Three planet gears in the elbow drive of a robot arm each need an axle, 3,600 a year, that also ties together the two plates between which the gears turn. Each gear is 5 mm wide and runs on a sintered bronze bush of 5.01 mm bore, 12 mm from the drive's axis; the plates are a steel one 3 mm thick in front and a stainless one 1.5 mm thick behind, their holes are reamed to suit, and another turning part passes 1.1 mm in front of the first. The drive is greased, the three axles share 7.8 N m at peak, and each gear wants a few tenths of a millimetre of end play.

Each axle carries 7.8 / (3 × 0.012) = 217 N. On the bush that is 217 / (4.98 × 5) = 8.7 MPa, close under the 10 MPa or so that sintered bronze commonly bears while it turns. That is the peak, so the bush's size can stay, but it has little to spare. The running surface must be hard and smooth, hence 100Cr6, turned, hardened and ground.

The middle is 4.98 mm, which gives the bush 0.03 mm of play. Both ends step down to 4 mm and are pressed into holes of 3.98. The two shoulders stand 5.4 mm apart, so they stop the plates by themselves and leave the gear 0.4 mm of end play without spacers or gauges.

The ends are 3 and 1.5 mm long, flush with the plates, and clear of the part in front. Each has a 0.3 mm chamfer to start the press.

The model, in CadQuery:

```python
"""Web pin: a planet gear's axle, drawn about its own axis. Its front end lies at z = -6.5 and its rear end at z = -16.4."""

import cadquery as cq

LEAD = 0.3
axle = 4.98  # f7 for an ISO 2795 bush
pin = 4
flange_z = -9.5
carrier_z = -16.4
carrier_h = 1.5
web_h = 3

# Steps of the planet pin, from the rear; its shoulders set the planet's end play.
rear = carrier_z + carrier_h
result = (
    cq.Workplane("XY", origin=(0, 0, carrier_z))
    .circle(pin / 2)
    .extrude(carrier_h)
    .faces(">Z")
    .workplane()
    .circle(axle / 2)
    .extrude(flange_z - rear)
    .faces(">Z")
    .workplane()
    .circle(pin / 2)
    .extrude(web_h)
    .faces("<Z or >Z")
    .edges()
    .chamfer(LEAD)
)
```
